The insulating front of a 30 A locking plug: it carries four blades and closes the housing.

- Datum: plug axis; z = 0 at the face that meets the receptacle, rearward positive.
- Blades: 1.78 mm thick, outer radius 13.5 mm. Widths are 8.3 (neutral, at 0°), 10.4 (lines, at 90 and 270°) and 9.5 mm (ground, at 180°, with an inward tab). Angles run anticlockwise seen from behind. Across its radial line the neutral reaches from −5.0 to 3.3 mm, each line blade from −5.2 to 5.2 mm and the ground from −6.9 to 2.6 mm, positive towards rising angles; the tab ends 8.2 mm out from the axis, measured along that line. They enter from behind; their shoulders stop at z = 3, the smallest bearing on 3.6 mm².
- Housing: rim at z = 6.5, bore 49.4 mm, keyway 9.4 mm wide to radius 25.5 mm at 90°. Screw bosses at z = 29.7, radius 20.3 mm, 51° and 231°.
- Two screws, 36 mm long: thread 3.84 mm, shank 3 mm, head 6.7 × 3.6 mm. Heads below the face; screws must stay with this part.
- Terminal cover: starts at z = 14; central 3.5 × 13 screw seated at z = 19.2.
- 133 N pull, 5 N m twist, 2,000 V, V-0.
- 200,000 a year.

Toughened PA6 V0 insulates and gives enough to grip pressed-in metal. It is moulded as a cup, cored from behind, with a 3 mm face.

The slots are 0.08 mm tighter than the blades, so the blades press in. A pull goes through their shoulders: 133 N on a single line blade gives 133 / 3.6 = 37 MPa, which needs a test.

- **Spigot:** 48.8 mm across, with a 9 mm key that passes the twist to the housing.
- **Screws:** counterbores 4 mm deep sink the heads. A 3.3 mm neck under each lets the shank slide but holds the thread, so the screw stays captive.
- **Insulation:** sleeves 7.6 mm across run back to the housing's bosses and keep the screws apart from the terminals. Barriers 1.4 mm thick part the poles and reach z = 16, which laps them 2 mm into the cover.
- **Cover screw:** a central boss with a 2.8 mm cored hole.

The part in CadQuery (millimetres):

```python
"""Blade holder."""

from math import radians, sqrt, tan
import cadquery as cq

DRAFT, BORE_DRAFT = 0.75, 0.6
WALL, THIN_WALL, ROOT_R = 2.5, 1.8, 0.8
PLAY = 0.2
FREE_PLAY = 0.3
REACH = 80  # length of the boxes that trim the slots
BLADE_R = 13.5
BLADE_T = 1.78
LINE = (21, -5.2, -3.0, 5.2, (0, -16.5))
NEUTRAL = (21, -5.0, -2.8, 3.3, (-0.8, -16.5))
GROUND = (25, -6.9, -4.4, 2.6, (-0.8, -21))
TAB_X = 8.2
TAB_BEND = 1.5
POLES = {"W": (0, NEUTRAL), "X": (90, LINE), "G": (180, GROUND), "Y": (270, LINE)}
HOLDER_R, HOLDER_EDGE, FACE_T, RIM_Z = 26, 2, 3, 6.5
SCREW_R, SCREW_ANGLE, SINK_D, SINK_DEPTH = 20.3, 51, 7.3, 4
SPLIT_Z, SCREW_NECK, SCREW_HOLE, SLEEVE_D, CENTRE_BOSS, CENTRE_PILOT = 14, 3.3, 4.5, 7.6, 7.4, 2.8
SLOT_GRIP = 0.04
BARRIER_T = 1.4
BARRIER_END = 16
KEY_W = 9
GROOVE_R = 25.5
GROOVE_CORNER = 1
COVER_END = 29.5
BORE_R = 24.7
BOSS_Z = COVER_END + PLAY
MODULE_R = BORE_R - FREE_PLAY
HUB_Z = BARRIER_END + PLAY


def slope(length, angle=DRAFT):
    return length * tan(radians(angle))


def screw_places(z=0):
    return cq.Workplane("XY", origin=(0, 0, z)).polarArray(SCREW_R, SCREW_ANGLE, 360, 2)


def arc_slot(low, high, play=0):
    """A slot for a blade's curved section, between two lines across it."""
    band = cq.Workplane("XY").box(REACH, high - low + 2 * play, FACE_T, centered=False).translate((0, low - play, 0))
    return (
        cq.Workplane("XY")
        .circle(BLADE_R + play)
        .circle(BLADE_R - BLADE_T - play)
        .extrude(FACE_T)
        .intersect(band)
    )


def ground_side(inset, bend):
    """One side of the ground blade, filled to the middle, with its bend."""
    r, y = BLADE_R - inset, GROUND[1] + inset
    return (
        cq.Workplane("XY")
        .moveTo(0, y)
        .lineTo(sqrt(r**2 - y**2), y)
        .threePointArc((r, 0), (0, r))
        .close()
        .extrude(FACE_T)
        .edges("|Z")
        .edges(">X")
        .fillet(bend)
    )


def ground_slot(high, play=0, tab_x=TAB_X):
    """The ground blade's slot, with the tab bent inward."""
    outer = ground_side(-play, TAB_BEND + BLADE_T + play)
    inner_side = ground_side(BLADE_T + play, TAB_BEND - play)
    window = cq.Workplane("XY").box(REACH, REACH, FACE_T, centered=False).translate((tab_x - play, high + play - REACH, 0))
    return outer.cut(inner_side).intersect(window)


inner = MODULE_R - THIN_WALL
holder = (
    cq.Workplane("XZ")
    .polyline([
        (0, 0), (HOLDER_R - slope(RIM_Z), 0), (HOLDER_R, RIM_Z), (MODULE_R, RIM_Z), (MODULE_R - slope(SPLIT_Z - RIM_Z), SPLIT_Z),
        (inner, SPLIT_Z), (inner - slope(SPLIT_Z - FACE_T), FACE_T), (0, FACE_T),
    ])
    .close()
    .revolve(360, (0, 0, 0), (0, 1, 0))
)
holder = holder.edges(cq.selectors.NearestToPointSelector((0, 0, FACE_T))).fillet(ROOT_R)
holder = holder.faces("<Z").edges().fillet(HOLDER_EDGE)

# barriers between the poles, which run on into the cover's grooves, and the boss of the cover screw
for angle, length in ((45, 2 * SCREW_R), (-45, 2 * inner + 1)):
    barrier = (
        cq.Workplane("XY", origin=(0, 0, FACE_T))
        .transformed(rotate=(0, 0, angle))
        .rect(length, BARRIER_T)
        .extrude(BARRIER_END - FACE_T, taper=BORE_DRAFT)
    )
    holder = holder.union(barrier)
holder = holder.union(
    cq.Workplane("XY", origin=(0, 0, FACE_T)).circle(CENTRE_BOSS / 2).extrude(HUB_Z - FACE_T, taper=BORE_DRAFT)
)

# sleeves that part the assembly screws from the terminals, right up to the shell's bosses
holder = holder.union(screw_places(FACE_T).circle(SLEEVE_D / 2).extrude(BOSS_Z - FACE_T, taper=BORE_DRAFT))
holder = holder.union(
    screw_places(FACE_T).circle(SINK_D / 2 + THIN_WALL - PLAY).extrude(RIM_Z - FACE_T, taper=DRAFT)
)
key = cq.Sketch().rect(KEY_W, WALL).vertices().fillet(GROOVE_CORNER)
holder = holder.union(
    cq.Workplane("XY", origin=(0, GROOVE_R - PLAY - WALL / 2, RIM_Z))
    .placeSketch(key)
    .extrude(SPLIT_Z - RIM_Z, taper=DRAFT)
)

# holes and slots
holder = holder.cut(screw_places().circle(SINK_D / 2).extrude(SINK_DEPTH, taper=DRAFT))
# a neck under each head, which the screw threads through once and which then keeps it captive
holder = holder.cut(screw_places().circle(SCREW_NECK / 2).extrude(RIM_Z))
screw_hole = cq.Solid.makeCone(
    SCREW_HOLE / 2 - slope(BOSS_Z - RIM_Z, BORE_DRAFT), SCREW_HOLE / 2, BOSS_Z - RIM_Z
)
holder = holder.cut(screw_places(RIM_Z).eachpoint(lambda loc: screw_hole.moved(loc), True))
pilot = cq.Solid.makeCone(
    CENTRE_PILOT / 2 - slope(HUB_Z - FACE_T, BORE_DRAFT), CENTRE_PILOT / 2, HUB_Z - FACE_T
)
holder = holder.cut(cq.Workplane(obj=pilot).translate((0, 0, FACE_T)))
for angle, sizes in POLES.values():
    slot = ground_slot(sizes[3], -SLOT_GRIP) if sizes == GROUND else arc_slot(sizes[1], sizes[3], -SLOT_GRIP)
    holder = holder.cut(slot.rotate((0, 0, 0), (0, 0, 1), angle))

result = holder
```
